Twelve rollers press or guide the tracks of each washing robot, and every one needs an axle: 3,600 a year. The rollers are acetal, 51 mm long, with a 12 mm bore that runs straight on the axle.

Ten of them sit in channels of 3 mm sheet, whose legs are 52 mm apart inside and have 6.6 mm holes. When the robot crosses a module's frame, one roller may carry 190 N. The axle should also tie the legs together.

The other two stand out from a 5 mm plate with a 6.6 mm hole, held at one end only, with up to 130 N at the roller's middle. Their free end needs something to keep the roller on.

Use one axle for both places. Water and grit reach it all the time, and nobody will grease it.

One plain pin serves both places if its two ends are alike. It is 52 mm long, so it fills the gap between the legs and leaves the 51 mm roller 1 mm of end play. An M6 thread 12 mm deep in each end takes a screw through the 6.6 mm holes. In a channel the two screws draw the legs onto the pin. On the single plate one screw holds the pin, and the other holds a washer that keeps the roller on.

The diameter is 11.9 mm, 0.1 mm under the roller's bore, so it runs free without grease. Strength isn't the limit: 190 N mid-span gives 190 × 52 / 4 = 2.5 N m, or 15 MPa. Held at one end, 130 N × 26 mm = 3.4 N m gives 22 MPa beside the thread.

Stainless 303 keeps a smooth surface in the wet and turns quickly from bar. The ends are chamfered, so the roller slips on.

CAD program (build123d, mm):

```python
"""Roller axle."""

from functools import cache
from build123d import *

DOWN = (0, 0, -1)
AHEAD = (1, 0, 0)
LEFT = (0, 1, 0)
UNDER = (Align.CENTER, Align.CENTER, Align.MAX)
LEAD = 0.5  # lead-in chamfer
COARSE = {3: 0.5, 4: 0.7, 5: 0.8, 6: 1.0, 8: 1.25}
WHEEL_WIDTH = 52
ROLLER_BORE = 12


def outline(points, plane=Plane.XY):
    """A closed sketch through (u, v) corners; a third number rounds that corner."""
    with BuildSketch(plane) as sketch:
        Polygon(*[p[:2] for p in points], align=None)
        for p in points:
            if len(p) > 2:
                fillet(sketch.vertices().sort_by_distance((p[0], p[1], 0))[0], p[2])
    return sketch.sketch


def turned(points):
    """The half section of a turned piece from (diameter, z) corners, to be revolved about z."""
    return outline([(d / 2, z) for d, z in points], Plane.XZ)


def facing(at, way, x=None):
    """A place at a point whose z axis looks that way."""
    z = Vector(way).normalized()
    x = Vector(x or (LEFT if abs(z.X) > 0.9 else AHEAD))
    return Location(Plane(origin=at, z_dir=z, x_dir=x - z * x.dot(z)))


def holes(d, depth, *places):
    """Holes that go down from the places."""
    with Locations(*places):
        Cylinder(d / 2, depth, align=UNDER, mode=Mode.SUBTRACT)


def pilot_depth(d, depth):
    """How deep the tap drill goes for a blind thread."""
    return depth + round(3 * COARSE[d])


def tapped(d, depth, *places):
    """Blind threads with their tap drill."""
    holes(d, depth, *places)
    holes(d - COARSE[d], pilot_depth(d, depth), *places)


@cache
def make_roller_axle():
    d = ROLLER_BORE - 0.1
    with BuildPart() as axle:
        revolve(turned([(0, 0), (d - 2 * LEAD, 0), (d, LEAD), (d, WHEEL_WIDTH - LEAD), (d - 2 * LEAD, WHEEL_WIDTH), (0, WHEEL_WIDTH)]), Axis.Z)
        tapped(6, 12, facing((0, 0, 0), DOWN), (0, 0, WHEEL_WIDTH))
    return axle.part


result = make_roller_axle()
```
